Near its elbow, a robot's lower arm has to hold a sleeved cable bundle at a fixed distance from the casting's own boss. Design the piece between them.

- Datum: midway between two M6 threads, 24 mm apart, on a round machined pad 47 mm across.
- The bundle is 36 mm thick and crosses 90 mm from the datum, parallel to the line of the threads.
- A two-hole saddle clamp holds it. The holes are 60 mm apart, square to the bundle, and its M6 × 8 screws pass 2 mm of clamp. Its rubber liner is 28 mm wide.
- The bundle flexes with every stroke; allow 200 N in any direction.
- Oil, scale and spray.
- Yearly need: 500.

Pad and clamp lie in one plane, so a flat strip is enough: S235, 6 mm thick, laser-cut, tumbled, tapped and powder-coated.

Thickness follows from the clamp. Its screws reach 6 mm past the saddle, which is the full thread in the strip, with no nuts behind. The same 6 mm carries the load. A pull of 200 N away from the arm bends the strip most across its two screw holes: 200 × 90 / 173 = 104 MPa against a yield of 235 MPa.

The foot is 42 mm wide to take both screws side by side. Beyond it the strip narrows to 28 mm, the width of the rubber liner, which is backed over its whole width. The far end stops 11 mm past the last thread. All outer corners are rounded, since the bundle moves close by.

The part in FreeCAD (millimetres):

```python
"""Harness strip."""

import FreeCAD as App
import Part
from FreeCAD import Vector

CLEAR = {3: 3.4, 4: 4.5, 5: 5.5, 6: 6.6, 8: 9, 10: 11, 12: 13.5, 16: 18, 20: 22}
STRIP_T = 6
STRIP_HOLES = (-12, 12)
STRIP_CLAMP = 90
SADDLE_SPAN = 60


def about(centres, offsets):
    return [(x + u, y + v) for x, y in centres for u, v in offsets]


SADDLE_HOLES = [(0, -SADDLE_SPAN / 2), (0, SADDLE_SPAN / 2)]
# (u, v, radius) of each corner
edge = [(-21, -11, 3), (21, -11, 3), (21, 30, 6), (14, 45, 6), (14, 131, 3), (-14, 131, 3), (-14, 45, 6), (-21, 30, 6)]
holes = [(CLEAR[6], [(u, 0) for u in STRIP_HOLES])]
threads = [(6, about([(0, STRIP_CLAMP)], SADDLE_HOLES))]

# A flat piece on z = 0
points = [Vector(u, v, 0) for u, v, radius in edge]
part = Part.Face(Part.makePolygon(points + points[:1])).extrude(Vector(0, 0, STRIP_T))

for radius in (3, 6):
    middles = [Vector(u, v, STRIP_T / 2) for u, v, r in edge if r == radius]
    corners = [e for e in part.Edges if any(e.CenterOfMass.distanceToPoint(m) < 0.001 for m in middles)]
    part = part.makeFillet(radius, corners)

cutters = [Part.makeCylinder(d / 2, STRIP_T + 2, Vector(u, v, -1))
           for d, places in holes + threads for u, v in places]

result = part.cut(cutters)
Part.show(result)
```
